Background: a gearmotor hangs under a conveyor deck and drives the shaft above it by one roller chain of 30 pitches, 25.4 mm each. This part holds the gearmotor. Datum: the driven shaft's axis and the chain's middle plane.

- The gearbox's shaft lies 215.9 mm below the driven one. Its mounting face is 45 mm behind the chain's plane, with four M10 threads on a 130 mm circle, at 45 degrees, and a 50 mm journal in the middle. The case is up to 160 mm wide and extends backward.
- Two 40 mm square struts run front to back, 266.7 mm between centres, with their tops 80.2 mm below the driven shaft. The part is fixed to these.
- The chain pulls up to 7.4 kN, upward. It must be possible to take up 1% of stretch.
- 40 a year.

The chain pulls in front of the plate and tries to tip it, so a flat plate between the struts would bend about its upper edge. I bend 8 mm S235 to a channel instead. It is 226.7 mm wide and fits between the struts' inner faces. Its flanges run back 150 mm along them, which gives a long weld against tipping.

Only the upper 40 mm, level with the struts, needs that depth. Below, the flanges taper to 60 mm at the foot, and the gearbox sits between them with about 25 mm to spare on each side.

The four bolt holes are slots, 11 mm wide, that let the gearmotor move 4 mm either way from its middle. Down 4 mm takes up 8 mm of chain, just over 1% of its 762 mm. The middle hole is 56 mm wide and slotted alike, so the journal moves freely.

At 40 a year it is laser cut and bent, without tools of its own.

The part in build123d (millimetres):

```python
"""Drive plate. A channel whose tapered flanges are welded along both struts.

The origin lies on the gearbox's shaft, in its mounting face: 215.9 below the driven shaft and 45 behind the chain's plane. y points up, z forward to the chain.
"""

import math
from build123d import *

FAR = (0, 1, 0)
CLEAR = {4: 4.5, 5: 5.5, 6: 6.6, 8: 9, 10: 11, 12: 13.5, 14: 15.5}  # clearance holes, ISO 273
CROSS_Z = 275
CHAIN = dict(pitch=25.4, roller=15.88, width=17.02, tooth=16.2, high=21.08, plates=(4.2, 3.1), teeth=13)
LOOP, DRIVE = dict(CHAIN, links=34), dict(CHAIN, links=30)  # from shaft to shaft, and up from the gearmotor
SHAFT_PITCH, DRIVE_DROP = [(chain["links"] - chain["teeth"]) / 2 * chain["pitch"] for chain in (LOOP, DRIVE)]
UCP_H = 49.2
CHANNEL_H = 88
CHANNEL_TOP = CROSS_Z + CHANNEL_H
SHAFT_Z = CHANNEL_TOP + UCP_H
STRUT = 40
STRUT_Z = 312
DRIVE_T = 8
DRIVE_PCD = 130
DRIVE_SLIDE = 8
DRIVE_Z = SHAFT_Z - DRIVE_DROP
DRIVE_FLANGE, DRIVE_TAPER, DRIVE_R, DRIVE_LOW, OUTPUT_JOURNAL = 150, 60, 12, 95, 50


def ring_of(pcd, count, start=45):
    return [(pcd / 2 * math.cos(a), pcd / 2 * math.sin(a)) for a in (math.radians(start + 360 * k / count) for k in range(count))]


def outline(points):
    """A face through corners (x, y) or (x, y, radius)."""
    with BuildSketch() as face:
        area = sum(a[0] * b[1] - a[1] * b[0] for a, b in zip(points, [*points[1:], points[0]]))
        Polygon(*[p[:2] for p in (points if area > 0 else points[::-1])], align=None)
        for x, y, radius in (p for p in points if len(p) == 3):
            fillet(face.vertices().sort_by_distance((x, y, 0))[0], radius)
    return face.sketch


def folded(points, t, r=None):
    """The section of a bent sheet, t thick to the left of the line through points, with inside radius r."""
    line, r = [Vector(p) for p in points], r or t
    lefts = [Vector(0, 0, 1).cross(b - a).normalized() for a, b in zip(line, line[1:])]
    face, back = [], []
    for k, p in enumerate(line):
        before, after = lefts[max(k - 1, 0)], lefts[min(k, len(lefts) - 1)]
        q, turn = p + (before + after) * (t / (1 + before.dot(after))), before.cross(after).Z
        face.append((p.X, p.Y, r + t * (turn > 0)) if turn else (p.X, p.Y))
        back.append((q.X, q.Y, r + t * (turn < 0)) if turn else (q.X, q.Y))
    return outline(face + back[::-1])


def along_y(section, y0, y1):
    extrude(Plane.XZ.offset(-y0) * section, y1 - y0, FAR)


half, top, tip = (SHAFT_PITCH - STRUT) / 2, STRUT_Z + STRUT / 2 - DRIVE_Z, DRIVE_T - DRIVE_FLANGE
with BuildPart() as plate:
    along_y(folded([(half, tip), (half, DRIVE_T), (-half, DRIVE_T), (-half, tip)], DRIVE_T, DRIVE_R), -DRIVE_LOW, top)
    extrude(Plane.YZ * outline([(-DRIVE_LOW, DRIVE_T - DRIVE_TAPER), (top - STRUT, tip), (-DRIVE_LOW, tip)]), half, both=True, mode=Mode.SUBTRACT)
    with BuildSketch():
        SlotCenterToCenter(DRIVE_SLIDE, OUTPUT_JOURNAL + 6, rotation=90)
        with Locations(*ring_of(DRIVE_PCD, 4)):  # the gearmotor slides down to tension its chain
            SlotCenterToCenter(DRIVE_SLIDE, CLEAR[10], rotation=90)
    extrude(amount=DRIVE_T, mode=Mode.SUBTRACT)

result = plate.part
```
